Each rotor arm of a hexacopter plugs into a socket on the hull, and a crew member locks it by hand. This part does the locking.

- Datum: the socket's face, z outward along the arm.
- The socket has an outside thread M44 × 1.5 from z −10 to 0. Behind it, a relief 41.8 across runs to z −13; from there a land 44 across has an O-ring of 1.5 mm cord at z −15.5, in a groove 41.8 across. The hull's skin, 46 across, ends at z −20.
- The arm's flange, 41.5 across, lies on the face from z 0 to 3. Beyond it the arm is 38 across.
- The part stays on the arm when that is unplugged.
- Bending at the face reaches 48 N m, and rotors shake it all day.
- Salt spray, wet gloves.
- 180 a year.

It is a union nut: a thread at one end, an inward lip at the other. Turned from 6061-T6 bar and anodised, it is light and resists the salt.

The lip bears on the arm's flange at z 3. Its bore of 38.4 slides on the arm with 0.2 mm a side, yet can't pass the flange. If the joint tried to open about the flange's edge, 48 N m over 41.5 mm would pull with 1.2 kN. The thinnest loaded ring, 1.8 mm between the flange's recess and the grooves of the knurl, has 261 mm². Even if only a quarter of it carried this pull, the stress would be 18 MPa. The 5 mm lip is ample too.

The thread runs from z −12 to 0 and so covers all of the socket's. Ahead of it a plain mouth of 44.2 squeezes the O-ring, whose drag keeps the collar from shaking loose, and a lead-in protects the ring. The thread ends 1 mm short of the socket's land and the mouth 2 mm short of the hull's skin, so the collar always tightens on the flange. Outside, 49 × 26 mm fills a hand's grip, but wet gloves would slip on a smooth ring. So it has a straight knurl from z −17 to 5: 128 grooves along the arm, square to the hand's pull, 0.5 mm deep at 1.2 mm pitch. The bar is knurled before it is bored, so that the wheel can't press the thin ring out of round, and anodised last.

CAD program (FreeCAD, mm):

```python
"""Collar."""

import FreeCAD as App
import Part
from FreeCAD import Vector

THREAD_D = 44
SOCKET_NOSE = 18
FLANGE_T = 3
COLLAR_D, COLLAR_LIP = 49, 5
ARM_D = 38


def half_section(points):
    """The face (radius, z) that a turned piece is revolved from."""
    return Part.Face(Part.makePolygon([Vector(r, 0, z) for r, z in points + points[:1]]))


COLLAR_MOUTH, COLLAR_END = 6, FLANGE_T + COLLAR_LIP
KNURL_START, KNURL_END = 1 - SOCKET_NOSE, COLLAR_END - 3
KNURL_GROOVES, KNURL_DEPTH = 128, 0.5  # 1.2 pitch

# an O-ring under its mouth keeps it from shaking loose
collar = half_section([
    (THREAD_D / 2 + 0.6, -SOCKET_NOSE), (COLLAR_D / 2 - 0.5, -SOCKET_NOSE), (COLLAR_D / 2, 0.5 - SOCKET_NOSE), (COLLAR_D / 2, COLLAR_END - 2), (COLLAR_D / 2 - 2, COLLAR_END),
    (ARM_D / 2 + 0.2, COLLAR_END), (ARM_D / 2 + 0.2, FLANGE_T), (THREAD_D / 2 + 0.2, FLANGE_T), (THREAD_D / 2 + 0.2, 0), (THREAD_D / 2, 0),
    (THREAD_D / 2, COLLAR_MOUTH - SOCKET_NOSE), (THREAD_D / 2 + 0.1, COLLAR_MOUTH - SOCKET_NOSE), (THREAD_D / 2 + 0.1, 1 - SOCKET_NOSE),
]).revolve(Vector(0, 0, 0), Vector(0, 0, 1), 360)

# straight knurl for wet gloves, made before boring
groove = Part.Face(Part.makePolygon([
    Vector(COLLAR_D / 2 + x, y, KNURL_START)
    for x, y in [(KNURL_DEPTH, 0), (0, KNURL_DEPTH), (-KNURL_DEPTH, 0), (0, -KNURL_DEPTH), (KNURL_DEPTH, 0)]
])).extrude(Vector(0, 0, KNURL_END - KNURL_START))
collar = collar.cut([
    groove.rotated(Vector(0, 0, 0), Vector(0, 0, 1), i * 360 / KNURL_GROOVES)
    for i in range(KNURL_GROOVES)
])

result = collar
Part.show(result)
```
